Design the front cover of an indoor busway plug. Datum: centre of the box's outer back; x right, y up, z forward, in mm.

The box is 426 wide and 470 high, with its rim at z 220.5. Two hinges below have their axis at y -238.4, z 193. Their 1.5 mm leaves lie on the box's underside, with 4 mm rivets for the cover at x ±102, ±130 and ±158, z 205.4, 209.4 and 205.4.

The latch is a plate at y 229 to 231.5, x -7 to 15.5. Its barb reaches x 23 in front of the cover, and it slides 8.5 left to release.

An interlock bracket is riveted inside, 4 mm, at (136, 55), (193, 55) and (136, 21.5). A screwdriver must reach the interlock's 9 mm release slot at (158.5, 19.5). With the latch open, the interlock alone, at y 38, holds the cover against 100 N at the top edge.

Yearly need: 1,500.

A shallow tray does this job: 1.5 mm DC01, punched and formed on a turret, folded and powder coated. It is 432 x 476 outside, which leaves 1.5 mm round the box for the hinge leaves. Edges 25 mm deep overlap the box's rim by 23.5 mm. They stop short of the corners, which stay open and unwelded.

The top edge leans out by 1.3 mm. As the cover swings, that edge clears the box's rim by about 2 mm; a square one would clear it by only 0.7.

The latch slot is 32 wide, so the plate keeps 0.5 mm each side over its whole travel, and the barb still catches 7 mm of cover. An 11 mm opening shows the whole release slot.

A 100 N pull at the top becomes 100 x 476 / 276 = 172 N at the interlock, which is held by three 4 mm rivets. The face also has six 4 mm dimples.

CAD program (CadQuery, mm):

```python
"""Cover."""

import math

import cadquery as cq

BUTT_HINGE_HX = [12.4, 16.4, 12.4]  # each hole of a leaf: from the pin's axis
BUTT_HINGE_HY = [-28, 0, 28]  # each hole of a leaf: along the pin, from the middle
WIDTH, HEIGHT, DEPTH = 432, 476, 222
SHEET = 1.5
EDGE_BREAK = 0.3  # on the outline, latch slot, dimples and release opening
COVER_EDGE = 25
COVER_FLARE = 1.3
DIMPLE_D, DIMPLE_H, DIMPLE_INSET, EDGE_DIMPLES = 4, 0.8, 26, [(206, 146), (206, 170)]
LATCH_SLOT_W, LATCH_SLOT_H = 32, 10
COVER_RIVETS = [(136, 55), (193, 55), (136, 21.5)]
DEFEAT_AT = (158.5, 19.5)
DEFEAT_D = 11
RIVET_HOLE = 4.2
RIM = DEPTH - SHEET
HINGE_X = 130
HINGE_HOLES = list(zip(BUTT_HINGE_HY, BUTT_HINGE_HX))
HINGE_Z = DEPTH - COVER_EDGE - 4
SIDES = (-1, 1)
HINGE_RIVETS = [(s * HINGE_X + x, HINGE_Z + z) for s in SIDES for x, z in HINGE_HOLES]


def strip(half, face, edge, flare, t):
    """Section of bent sheet about its middle line."""
    h = t / 2
    length = math.hypot(flare, face - edge)
    nx, ny = (face - edge) / length, flare / length  # normal of the flared wall
    miter = h * nx / (1 + ny)
    return [
        (-half - h, edge),
        (-half - h, face + h),
        (half + miter, face + h),
        (half + flare + h * nx, edge + h * ny),
        (half + flare - h * nx, edge - h * ny),
        (half - miter, face - h),
        (-half + h, face - h),
        (-half + h, edge),
    ]


def is_corner(edge):
    return abs(edge.Length() - SHEET) < 0.01


def break_edges(sheet):
    """Breaks both sides of a sheet's outline and windows."""
    cuts = sheet.faces("%PLANE").filter(lambda face: any(is_corner(e) for e in face.Edges()))
    return cuts.edges().filter(lambda e: not is_corner(e)).chamfer(EDGE_BREAK)


def break_rims(sheet, d, top):
    """The same for its holes and half shears of diameter d."""
    return (
        sheet.edges("%CIRCLE")
        .filter(lambda e: abs(2 * e.radius() - d) < 0.01)
        .filter(lambda e: min(abs(e.Center().z - RIM), abs(e.Center().z - top)) < 0.01)
        .chamfer(EDGE_BREAK)
    )


latch_slot = cq.Workplane("XY", origin=(0, HEIGHT / 2, DEPTH)).box(LATCH_SLOT_W, 2 * LATCH_SLOT_H, 8)

folds = []
for plane, bends, across, along, flare in (
    ("XZ", "|Y", WIDTH, HEIGHT, 0),
    ("YZ", "|X", HEIGHT, WIDTH, COVER_FLARE),
):
    half, face, edge = (across - SHEET) / 2, DEPTH - SHEET / 2, DEPTH - COVER_EDGE
    length = along - 4 * SHEET
    fold = (
        cq.Workplane(plane)
        .workplane(offset=-length / 2)
        .polyline(strip(half, face, edge, flare, SHEET))
        .close()
        .extrude(length)
    )
    fold = fold.edges(bends).edges(">>Z[-2]").fillet(SHEET)
    fold = fold.edges(bends).edges(">Z").fillet(2 * SHEET)
    folds.append(break_edges(fold.cut(latch_slot)))

cover = folds[0].union(folds[1])

top_sheet = cq.Workplane("XY", origin=(0, 0, RIM))
cover = cover.cut(top_sheet.pushPoints(COVER_RIVETS).circle(RIVET_HOLE / 2).extrude(SHEET))
cover = cover.cut(top_sheet.pushPoints([DEFEAT_AT]).circle(DEFEAT_D / 2).extrude(SHEET))
cover = cover.cut(
    cq.Workplane("XZ", origin=(0, -HEIGHT / 2 + 6, 0))
    .pushPoints(HINGE_RIVETS)
    .circle(RIVET_HOLE / 2)
    .extrude(12)
)

# Discs pushed part way out of the sheet's face
corners = [(s * (WIDTH / 2 - DIMPLE_INSET), t * (HEIGHT / 2 - DIMPLE_INSET)) for s in SIDES for t in SIDES]
dimples = top_sheet.pushPoints(corners + EDGE_DIMPLES).circle(DIMPLE_D / 2).extrude(DIMPLE_H)
cover = cover.union(dimples.translate((0, 0, SHEET))).cut(dimples)

for d, top in ((DIMPLE_D, DEPTH + DIMPLE_H), (DEFEAT_D, DEPTH)):
    cover = break_rims(cover, d, top)

result = cover
```
